- A barn robot's scraper ends in a steel tip at each side. The main blade stops short of the tip's outer edge, so a strip of slurry stays along the kerb. This part clears that strip.
- Datum: the floor.
- Tip: a round upright bar, 30 mm across, whose flat end is 18 mm above the floor on new wear shoes, which carry the nose, and 12 mm when they are due for a change: 4 mm of wear 1.0 m ahead of the axle lowers the tip, 1.5 m ahead of it, by 6 mm. An M6 thread, 14 mm deep, lies on its axis.
- It travels forward at about 10 m/min, over concrete with steps up to 8 mm.
- The bar may run along a kerb with 2.6 kN behind it. The part must yield and leave that load to the bar.
- Slurry, sand and hosing.
- It wears out, and the farmer changes it with one hex key.
- 100 a year, with no budget for a mould.

Scraping and yielding both ask for an elastic lip, so the toe is a 3 mm strip of polyurethane, which stands up to sand. It is cut from thermoplastic sheet, since cast sheet would not keep the bend, and set to its bend over a warm form; no mould is needed.

It is an angle. The flat leg lies under the bar and has one 6.6 mm hole, so a single M6 screw holds it. The bend has an outer radius of 6 mm, so the lip's front lies 0.6 mm behind the bar's, and a kerb ahead meets the bar first. The lip hangs 28 mm down. With the bar 24 mm up, as asked for below, it is pressed on the floor by 4 mm and keeps contact as it wears.

The lip leans back by 20° toward its foot. It therefore trails, and folds away under the bar at a step. Under a bar that ends 18 mm up on new shoes, the screw's head clears the 8 mm steps only while the shoes are new. On worn shoes it is only about 6 mm above the floor, 2 mm too low, and a step strikes it. The bar's designer is therefore asked to end it 6 mm higher, 24 mm above the floor on new shoes and 18 mm on worn ones, and the lip is drawn 6 mm longer to suit. The two go together. On worn shoes the head is then 18 − 3 − 3.3 = 11.7 mm up, and the 3 mm lip, folded under it, still leaves 8.7 mm for a step.

At 40 mm the toe is 5 mm wider than the bar at each side. That edge reaches the kerb first and bends, and then the bar takes the load.

The model, in CadQuery:

```python
"""Wing toe. The origin lies on the bar's axis at its flat end, not on the floor; z points up and -y forward. TIP_Z is how far the lip hangs below the origin."""

import math
import cadquery as cq

CLEAR = {3: 3.4, 4: 4.5, 5: 5.5, 6: 6.6, 8: 9, 10: 11, 12: 13.5, 16: 17.5}  # ISO 273 clearance holes
TIP_D = 30
TIP_Z = 28  # the bar ends 24 above the floor on new shoes, which press the lip by 4
TOE_W = 40
TOE_T = 3
TOE_RAKE = 20


def tan(degrees):
    return math.tan(math.radians(degrees))


front = -TIP_D / 2 - 2
inner = TOE_T  # bend radii
outer = inner + TOE_T
turn = 90 + TOE_RAKE  # angle of the bend
bend_y = front + outer * tan(turn / 2)
lip_y = front + TIP_Z * tan(TOE_RAKE)
rake = math.radians(TOE_RAKE)


def on_bend(radius, angle):
    """Point (y, z) on the bend, at an angle from its top."""
    a = math.radians(90 + angle)
    return bend_y + radius * math.cos(a), -outer + radius * math.sin(a)


toe = (
    cq.Workplane("YZ")
    .moveTo(TIP_D / 2, 0)
    .lineTo(bend_y, 0)
    .threePointArc(on_bend(outer, turn / 2), on_bend(outer, turn))
    .lineTo(lip_y, -TIP_Z)
    .lineTo(lip_y + TOE_T * math.cos(rake), -TIP_Z + TOE_T * math.sin(rake))
    .lineTo(*on_bend(inner, turn))
    .threePointArc(on_bend(inner, turn / 2), (bend_y, -TOE_T))
    .lineTo(TIP_D / 2, -TOE_T)
    .close()
    .extrude(TOE_W / 2, both=True)
)
toe = toe.cut(cq.Workplane("XY").circle(CLEAR[6] / 2).extrude(TOE_T + 1, both=True))

result = toe
```
